A small trigger shaft holds the hook of a drone's canister release shut; a servo turns it by 90° to let go. The datum is on the shaft's axis, midway across the housing.

- Housing: 42 mm wide outside, with acetal bushes of 10.1 mm bore on both sides. Each runs from the outer face to 4.6 mm from the middle.
- Hook tail: 8 mm thick, in the middle plane. It presses down on the shaft from 5 mm above the axis and ends 0.7 mm past it.
- After the quarter turn, the tail must pass down through the shaft.
- Load from the tail: 117 N, and 350 N in a hard landing. It must not turn the shaft, with or without power.
- Servo: 3 N m rated, with a 6 mm output shaft. Two flats 3.96 mm apart reach 8 mm into the end.
- Spray, soot and extinguishing powder.
- 120 a year.

While shut, the tail rests on the round top of the shaft and presses straight through its axis. The load therefore has no lever to turn it. The servo only overcomes friction. Steel on steel, dry and sooty, can reach a coefficient of 0.6: at 350 N, that is 350 × 0.6 × 5 mm = 1.05 N m at the tail. The acetal bushes carry the same load and, at a coefficient of 0.3, add 350 × 0.3 × 5 mm = 0.53 N m. Together that is 1.6 N m, against 3 N m.

The notch is 9 mm wide for the 8 mm tail. It is cut 2 mm past the axis, so after a quarter turn the tail's end, 0.7 mm past the axis, goes through. A segment 3 mm thick remains. It is short and lies close to the bushes on both sides, so it bends little.

The tail slides on this surface under load, so I choose 420 stainless, hardened to 50 HRC. The shaft is turned, its notch and drive slot are milled, and after hardening it is ground to 9.96 mm. A 13 mm head stops it against the end of a bush, and a slot 4 mm wide and 10 mm deep takes the servo's flats.

The model, in build123d:

```python
"""Sear. A shaft notched past its axis: a quarter turn lets the hook's tail through, and the load gives the servo no torque but friction."""

from build123d import *

LEAD_IN = 0.5
HINGE_PIN_D = 10
JOURNAL_PIN_D = HINGE_PIN_D - 0.04
CHANNEL_W = 42
SEAR_NOTCH_W = 9
SEAR_NOTCH_AT = 2
SEAR_HEAD_D = 13
SEAR_HEAD_L = 2
DOG_W = 4
DOG_L = 10


def half_section(*points):
    """Radius and height, to be revolved about Z."""
    with BuildSketch(Plane.XZ) as section:
        Polygon(*points, align=None)
    return section.sketch


r, half, head = JOURNAL_PIN_D / 2, CHANNEL_W / 2, -CHANNEL_W / 2 - SEAR_HEAD_L
with BuildPart() as sear:
    revolve(half_section((0, head), (SEAR_HEAD_D / 2 - LEAD_IN, head), (SEAR_HEAD_D / 2, head + LEAD_IN), (SEAR_HEAD_D / 2, -half - 0.1), (r, -half - 0.1), (r, half + 1), (r - LEAD_IN, half + 1 + LEAD_IN), (0, half + 1 + LEAD_IN)), Axis.Z)
    with BuildSketch(Plane.YZ), Locations((0, head)):  # takes the two flats of the servo's 6 mm shaft
        SlotOverall(2 * DOG_L, DOG_W, rotation=90)
    extrude(amount=SEAR_HEAD_D, both=True, mode=Mode.SUBTRACT)
    with Locations((SEAR_NOTCH_AT, 0, 0)):
        Box(HINGE_PIN_D, HINGE_PIN_D, SEAR_NOTCH_W, align=(Align.MAX, Align.CENTER, Align.CENTER), mode=Mode.SUBTRACT)

result = sear.part
```
